On one side of a robot's upper arm the cables run over the outer face of a cast cheek. They need a lid that a fitter can take off.

- Seat: flat milled face. Datum is the elbow hinge, as (rearward, upward) in mm.
- Six M4 threads at (-13, 50), (57, -31), (81, -161), (17, -259), (-41, -166) and (-48, -50).
- Cables rise to 12 mm above the seat at the hinge. A clamp bar 92 mm long lies across at (12, -90), with screw heads 4 mm above the seat.
- The cheek's edge runs 61 mm round the hinge and bows out to 91 mm at the rear; don't overhang it.
- IP40, indoor use, knocks from people and tools; no screw heads to catch on.
- 1,000 a year.

A bowed shell with sunk screws, 1,000 times a year, suits injection moulding. PC-ABS takes knocks and needs no paint.

The rim follows the cheek: 60 mm round the hinge, a long bow at the rear and a 68 mm radius at the foot, about 327 x 150 mm. The wall is 2.5 mm and the sides have 3 degrees of draft.

A flat lid of that size would drum and give when leaned on, so the top is crowned, with radii of 1,300 mm along and 420 mm across. It stands 20 mm high in the middle. At the hinge the inside is still 15 mm above the seat, which clears the cables by 3 mm.

Each screw sits in a tapered well with a 2.5 mm floor, so every M4 head ends below the skin. The wells' floors lie on the seat round the threads and carry the clamping force straight down.

CAD program (build123d, mm):

```python
"""Arm cable cover. The rim lies on z = 0, x points rearward and y upward; the elbow hinge is at (0, 445)."""

import math
from functools import cache
from build123d import *

UPPER_ARM = 445
DRAFT = 1.2
COVER_WALL, COVER_DRAFT, COVER_FLOOR = 2.5, 3, 2.5
ELBOW_R = 61
ARM_COVER_FOOT = (21, 246, 68)
ARM_COVER = [ARM_COVER_FOOT, (-310, 280, 400), (0, UPPER_ARM, ELBOW_R - 1)]
ARM_COVER_SCREWS = [(-13, 495), (57, 414), (81, 284), (17, 186), (-41, 279), (-48, 395)]
CLEAR = {3: 3.4, 4: 4.5, 5: 5.5}
X, Y, Z = Vector(1, 0, 0), Vector(0, 1, 0), Vector(0, 0, 1)


def at(x, y, z, way=Z, across=None):
    """A place whose z points along way and whose x points along across."""
    return Plane((x, y, z), across or (Y if abs(way.X) > 0.9 else X), way).location


def polar(radius, degrees):
    return radius * math.cos(math.radians(degrees)), radius * math.sin(math.radians(degrees))


def outline(circles, inset=0):
    """Arcs and tangents, anticlockwise round circles (x, y, r); a negative r is a hollow."""
    circles = [(Vector(x, y), r - inset) for x, y, r in circles]
    pairs = list(zip(circles, circles[1:] + circles[:1]))
    normals = [math.degrees(math.atan2((b - a).Y, (b - a).X) - math.acos((r - s) / (b - a).length)) for (a, r), (b, s) in pairs]
    edges = []
    for k, ((a, r), (b, s)) in enumerate(pairs):
        sweep = (normals[k] - normals[k - 1]) % 360 - 360 * (r < 0)
        edges.append(Edge.make_three_point_arc(*(a + polar(r, normals[k - 1] + sweep * part) for part in (0, 0.5, 1))))
        edges.append(Edge.make_line(a + polar(r, normals[k]), b + polar(s, normals[k])))
    return Wire(edges)


def rounded(points):
    """A closed outline through corners (x, y) or (x, y, radius)."""
    ends, edges = [], []
    for before, here, after in zip(points[-1:] + points[:-1], points, points[1:] + points[:1]):
        p, radius = Vector(*here[:2]), here[2] if len(here) > 2 else 0
        u, v = ((Vector(*q[:2]) - p).normalized() for q in (before, after))
        half = math.radians(u.get_angle(v)) / 2
        run = radius / math.tan(half)
        ends.append((p + u * run, p + (u + v).normalized() * (radius / math.sin(half) - radius) if radius else None, p + v * run))
    for (a, middle, b), (c, _, _) in zip(ends, ends[1:] + ends[:1]):
        edges += [Edge.make_three_point_arc(a, middle, b)] if middle is not None else []
        edges.append(Edge.make_line(b, c))
    return Wire(edges)


def drafted(place, circles, height, inset=0, draft=DRAFT):
    """A block on an outline; inset holds at its top, and it widens toward its foot."""
    foot = inset - height * math.tan(math.radians(draft))
    block = Solid.extrude(Face(outline(circles, foot)), Z * height)
    return place * block.draft([f for f in block.faces() if abs(f.normal_at().Z) < 0.5], Plane.XY, draft)


def turned(points, place=Location()):
    """A body of revolution about z through corners (radius, z) or (radius, z, blend)."""
    return place * Solid.revolve(Plane.XZ * Face(rounded(points)), 360, Axis.Z)


def creases(part, least=25):
    """The edges at which two faces meet at an angle."""
    normals = {}
    for face in part.faces():
        for edge in face.edges():
            if edge.length > 1e-3:
                normals.setdefault(edge, []).append(face.normal_at(edge @ 0.5))
    return ShapeList(edge for edge, n in normals.items() if len(n) == 2 and n[0].get_angle(n[1]) > least)


def crown(place, along, across_r, height, inset=0):
    """A barrel whose top lies height above place, with one radius along x and another across."""
    half = 0.9 * math.sqrt(along ** 2 - (along - across_r) ** 2)
    sag = along - inset - math.sqrt((along - inset) ** 2 - half ** 2)
    top, axis = height - inset, height - across_r
    a, b = (-half, top - sag), (half, top - sag)
    profile = Wire([Edge.make_three_point_arc(a, (0, top), b), *Wire.make_polygon([b, (half, axis), (-half, axis), a], close=False).edges()])
    spindle = Axis((0, 0, axis), X)
    return place * Solid.revolve((Plane.XZ * Face(profile)).rotate(spindle, -60), 120, spindle)


def dome(wire, top, edge, inset):
    """A cover's outside, or with inset the room in it: drafted sides under a crown, with a round edge."""
    block = Solid.extrude(Face(wire), Z * 50)
    with BuildPart() as body:
        add(block.draft([f for f in block.faces() if abs(f.normal_at().Z) < 0.5], Plane.XY, COVER_DRAFT))
        add(top, mode=Mode.INTERSECT)
        fillet([e for e in creases(body.part) if e.center().Z > 0.1], edge - inset)
    return body.part


@cache
def arm_dome(inset=0):
    return dome(outline(ARM_COVER, inset), crown(Pos(11, 365) * Rot(0, 0, 96), 1300, 420, 20, inset), 4, inset)


def scallop(screw, r, floor):
    """A screw's well that is open to the cover's nearest side."""
    outward = Vector(*polar(1, 45 * round(math.degrees(math.atan2(*screw[::-1])) / 45)))
    return drafted(at(*screw, 45, -Z, outward), [(0, 0, r), (20, 0, r + 3)], 45 - floor, draft=2)


def cover_room(shape, screws, m, scalloped=False):
    """The inside of a cover, less its screw bosses. Scallops blend into the wall with half its thickness."""
    r = m + 0.3 + COVER_WALL - 0.4
    room = shape(COVER_WALL).cut(*(scallop(p, r, -1) if scalloped else turned([(0, -1), (r, -1), (r + 1.6, 45), (0, 45)], Pos(*p)) for p in screws))
    return room.fillet(COVER_WALL / 2, [e for e in creases(room) if e.center().Z > 0.1]) if scalloped else room


def cover_outside(shape, screws, m, scalloped=False):
    """The outside of a cover, with its sunk screw seats."""
    hole, seat = CLEAR[m] / 2, m + 0.3
    wells = [scallop(p, seat, COVER_FLOOR) if scalloped else turned([(0, COVER_FLOOR), (seat, COVER_FLOOR), (seat + 1.5, 45), (0, 45)], Pos(*p)) for p in screws]
    return shape().cut(*wells).cut(*(turned([(0, -1), (hole, -1), (hole + 0.1, COVER_FLOOR), (0, COVER_FLOOR)], Pos(*p)) for p in screws))


def moulded_cover(*shell, mirrored=False):
    with BuildPart() as cover:
        add(cover_outside(*shell))
        add(cover_room(*shell), mode=Mode.SUBTRACT)
        if mirrored:
            mirror(about=Plane.XZ, mode=Mode.REPLACE)
    return cover.part


ARM_SHELL = (arm_dome, ARM_COVER_SCREWS, 4)

result = moulded_cover(*ARM_SHELL)
```
